Design the small gear that drives a lifting crank from a machine's rotation. It rolls round a large fixed gear and must turn exactly ten times for each trip round it, as counted from its gearbox, which travels with it.

- Fixed gear: aluminium, module 1.5, 170 teeth, 20° pressure angle, 15 mm thick, its teeth thinned by 0.05 mm for backlash.
- It sits on a gearbox's input shaft, 10 mm in diameter, with a flat 4.5 mm from the axis.
- Taking the fixed gear's underside as zero, the gearbox's top is at −16 mm and the shaft's end at +16 mm.
- Greatest torque: 5.5 N m, at under 10 rpm.
- Flux grit reaches the teeth.
- The centre distance is set at assembly.
- 40 a year.

Ten turns against 170 teeth fixes 17 teeth, which is also about the fewest that a 20° hob cuts without weakening the roots. The pitch diameter is 25.5 mm. At 5.5 N m the tooth force is 5,500 / 12.75 = 431 N, and the stress about 431 / (15 × 1.5 × 0.30) = 64 MPa.

Each of these teeth works ten times a round, and in grit, so the pinion is 42CrMo4 steel, turned, hobbed and blackened. The teeth are 16 mm wide and cover the gear's full 15 mm.

A hub below them, 14 mm long, ends 2 mm above the gearbox. At 21 mm it is smaller than the tooth roots, 21.75 mm, so the hob runs out over it. It carries an M5 set screw that bears on the shaft's flat. The teeth are thinned by 0.05 mm, which with the fixed gear's 0.05 mm makes 0.1 mm of backlash in the mesh.

The model, in CadQuery:

```python
"""Cam pinion."""

from math import acos, cos, degrees, pi, radians, sin, tan
import cadquery as cq


def polar(r, angle):
    return r * cos(radians(angle)), r * sin(radians(angle))


MODULE = 1.5
CAM_TEETH = 17
BACKLASH = 0.1
GEAR_T = 15
PINION_HUB = 14
GEARBOX_INPUT_D = 10


def gear_outline(module, teeth):
    """Involute teeth of 20 degrees, the first on x."""
    pitch_r = module * teeth / 2
    base_r, root_r, tip_r = pitch_r * cos(radians(20)), pitch_r - 1.25 * module, pitch_r + module

    def half_angle(r):
        a = acos(min(1, base_r / r))
        return degrees((pi * module - BACKLASH) / 4 / pitch_r + tan(radians(20)) - radians(20) - tan(a) + a)

    start_r = max(base_r, root_r)
    outline = cq.Workplane("XY").moveTo(*polar(root_r, -half_angle(root_r)))
    for a in [360 * i / teeth for i in range(teeth)]:
        rise, fall = ([polar(r, a + s * half_angle(r)) for r in (start_r, pitch_r, tip_r)] for s in (-1, 1))
        foot = polar(root_r, a + half_angle(root_r))
        if base_r > root_r:
            outline = outline.lineTo(*rise[0])
        outline = outline.threePointArc(rise[1], rise[2]).lineTo(*fall[2]).threePointArc(fall[1], fall[0])
        if base_r > root_r:
            outline = outline.lineTo(*foot)
        outline = outline.lineTo(*polar(root_r, a + 360 / teeth - half_angle(root_r)))
    return outline.close()


pinion = (
    gear_outline(MODULE, CAM_TEETH)
    .extrude(GEAR_T + 1)
    .union(cq.Workplane("XY").circle(10.5).extrude(-PINION_HUB))
    .faces(">Z")
    .workplane(origin=(0, 0, 0))
    .hole(GEARBOX_INPUT_D)
    .cut(cq.Workplane("YZ", origin=(10.5, 0, -PINION_HUB / 2)).circle(5 / 2).extrude(-10))
)

result = pinion
```
